This piece bolts a servo motor to its machine and holds the front bearing. Positions run from the mounting face, y = 0, rearward.

- Machine: 90 mm square pad, spigot bore 80 H7 and 4 mm deep, four M6 on a 100 circle, on the diagonals.
- Bearing: 52 mm outside, y = 12 to 27. Its outer ring is clamped from behind by a 63 mm plate with six M2.5 on a 57.5 circle.
- Shaft: 25 mm here. A retaining ring in front of the bearing, 33 mm over its lugs, is fitted from the front.
- Housing: front face y = 9, bore 84, M4 threads on a 94 circle, 12.5° anticlockwise of the diagonals, seen from the front. This joint must keep out water jets.
- Winding: cast in resin inside the housing, from y = 15 rearward. Its 63.8 mm bore surrounds the bearing's boss and plate.
- Option: a 25 x 47 lip seal.

Loads are 561 N radial, 225 N axial and 33 Nm, at up to 111 °C. Our lathe needs a 0.021 mm band at 80 mm. Yearly need: 1,200.

Spigot, bearing seat and housing pilot must share one axis, so the flange is turned from 6061-T6 bar, then milled square and drilled.

The plate is 9 mm thick. The spigot stands 3 mm high and is made to 79.991 to 80.012: the top of j6 is kept and the lathe's band falls 0.002 below it.

The bearing enters from the rear against a lip. The lip's 40 mm opening lets the retaining ring and its pliers through, and a 0.5 mm relief makes it bear on the outer ring only. The boss ends 0.2 mm short of the bearing, so the plate presses on the ring and not on the boss. At 63 mm the boss leaves 1.5 mm on each side of the M2.5 threads.

A recess of 47 H8, 12 mm deep, waits for the lip seal. An O-ring groove in the 83.98 mm pilot squeezes a 2 mm cord to 1.6 mm. The M4 heads are sunk 4.2 mm, below the mounting face.

The part in CadQuery (millimetres):

```python
"""Front flange."""

import math
import cadquery as cq

FRAME = 90
FLANGE_T = 9
FLANGE_CORNER_D = 114
EDGE, LEAD_IN = 0.3, 0.5
SEAM = 0.5  # chamfer round the mounting face
PILOT_PLAY = 0.02  # the pilot is turned to h6, for the housing's H7 bore
DIAGONALS = (45, 135, 225, 315)
M4_CLEAR, M4_BORE_D, M4_BORE_DEPTH = 4.5, 7.5, 4.2
SPIGOT_D, SPIGOT_H = 80, 3
BOLT_CIRCLE, BOLT_HOLE_D = 100, 6.6
SCREW_CIRCLE, SCREW_OFFSET = 94, 12.5
FLANGE_SCREW_ANGLES = [a + SCREW_OFFSET for a in DIAGONALS]
RING_GROOVE_ID, RING_GROOVE_OD, RING_GROOVE_DEPTH, RING_GROOVE_R = 56, 72, 4, 3
SEAL_SEAT_D, SEAL_SEAT_END = 47, 9  # takes the optional DIN 3760 seal 25 x 47
LIP_D = 40
LIP_RELIEF_D, LIP_RELIEF = 46, 0.5  # the lip bears on the outer ring only
FLANGE_PILOT_D, FLANGE_PILOT_END = 84, 14.5
ORING_GROOVE_D, ORING_GROOVE_W, ORING_GROOVE_Y = 80.8, 2.65, 10.2  # squeezes it by 20 %
FLANGE_BOSS_D = 63
FRONT_BEARING, FRONT_BEARING_Y = (25, 52, 15), 12  # 6205-2RS C3; its contact seals close the shaft's exit
FRONT_BEARING_END = FRONT_BEARING_Y + FRONT_BEARING[2]
SEAT_GRIP = 0.01
PLATE_GAP = 0.2
PLATE_CIRCLE = 57.5
PLATE_THREAD_L = 7.5
PLATE_ANGLES = range(0, 360, 60)
FLANGE_BOSS_END = FRONT_BEARING_END - PLATE_GAP


def polar(radius, angle):
    return radius * math.cos(math.radians(angle)), radius * math.sin(math.radians(angle))


def on_circle(diameter, angles):
    """Points on a circle round the axis."""
    return [polar(diameter / 2, a) for a in angles]


def disc(diameter, start, end):
    """A cylinder on the axis, from y = start to y = end."""
    return cq.Workplane("ZX", origin=(0, start, 0)).circle(diameter / 2).extrude(end - start)


FLANGE_SEAT_D = FRONT_BEARING[1] - SEAT_GRIP

# the square frame with its turned corners
flange = (
    cq.Workplane("ZX")
    .rect(FRAME, FRAME)
    .extrude(FLANGE_T)
    .intersect(disc(FLANGE_CORNER_D, 0, FLANGE_T))
    .faces("<Y").edges().chamfer(SEAM)
    .faces(">Y").edges().chamfer(EDGE)
)

# spigot, pilot and boss
spigot = disc(SPIGOT_D, -SPIGOT_H, 0).faces("<Y").edges().chamfer(LEAD_IN)
pilot = (
    disc(FLANGE_PILOT_D - PILOT_PLAY, FLANGE_T, FLANGE_PILOT_END)
    .faces(">Y").edges().chamfer(LEAD_IN)
)
boss = (
    disc(FLANGE_BOSS_D, FLANGE_PILOT_END, FLANGE_BOSS_END)
    .faces(">Y").edges().chamfer(LEAD_IN)
)
flange = flange.union(spigot).union(pilot).union(boss)

# seal seat, lip and bearing seat
flange = (
    flange
    .cut(disc(LIP_D, -SPIGOT_H, FLANGE_BOSS_END))
    .cut(disc(SEAL_SEAT_D, -SPIGOT_H, SEAL_SEAT_END))
    .cut(disc(LIP_RELIEF_D, FRONT_BEARING_Y - LIP_RELIEF, FRONT_BEARING_Y))
    .cut(disc(FLANGE_SEAT_D, FRONT_BEARING_Y, FLANGE_BOSS_END))
    .faces("<Y").edges(cq.selectors.RadiusNthSelector(0)).chamfer(EDGE)
    .faces(">Y").edges(cq.selectors.RadiusNthSelector(0)).chamfer(LEAD_IN)
)

oring_groove = (
    cq.Workplane("ZX", origin=(0, ORING_GROOVE_Y, 0))
    .circle(FLANGE_PILOT_D / 2)
    .circle(ORING_GROOVE_D / 2)
    .extrude(ORING_GROOVE_W)
)
# ring groove in the spigot's face
ring_groove = (
    cq.Workplane("ZX", origin=(0, -SPIGOT_H, 0))
    .circle(RING_GROOVE_OD / 2)
    .circle(RING_GROOVE_ID / 2)
    .extrude(RING_GROOVE_DEPTH)
    .faces(">Y").edges().fillet(RING_GROOVE_R)
)
flange = flange.cut(oring_groove).cut(ring_groove)

front = cq.Workplane("XZ")
rear = cq.Workplane(cq.Plane(origin=(0, FLANGE_BOSS_END, 0), xDir=(1, 0, 0), normal=(0, 1, 0)))
flange = (
    flange
    .copyWorkplane(front)
    .pushPoints(on_circle(BOLT_CIRCLE, DIAGONALS))
    .hole(BOLT_HOLE_D)
    .copyWorkplane(front)
    .pushPoints(on_circle(SCREW_CIRCLE, FLANGE_SCREW_ANGLES))
    .cboreHole(M4_CLEAR, M4_BORE_D, M4_BORE_DEPTH)
    .copyWorkplane(rear)
    .pushPoints(on_circle(PLATE_CIRCLE, PLATE_ANGLES))
    .hole(2.5, PLATE_THREAD_L)
)

result = flange
```
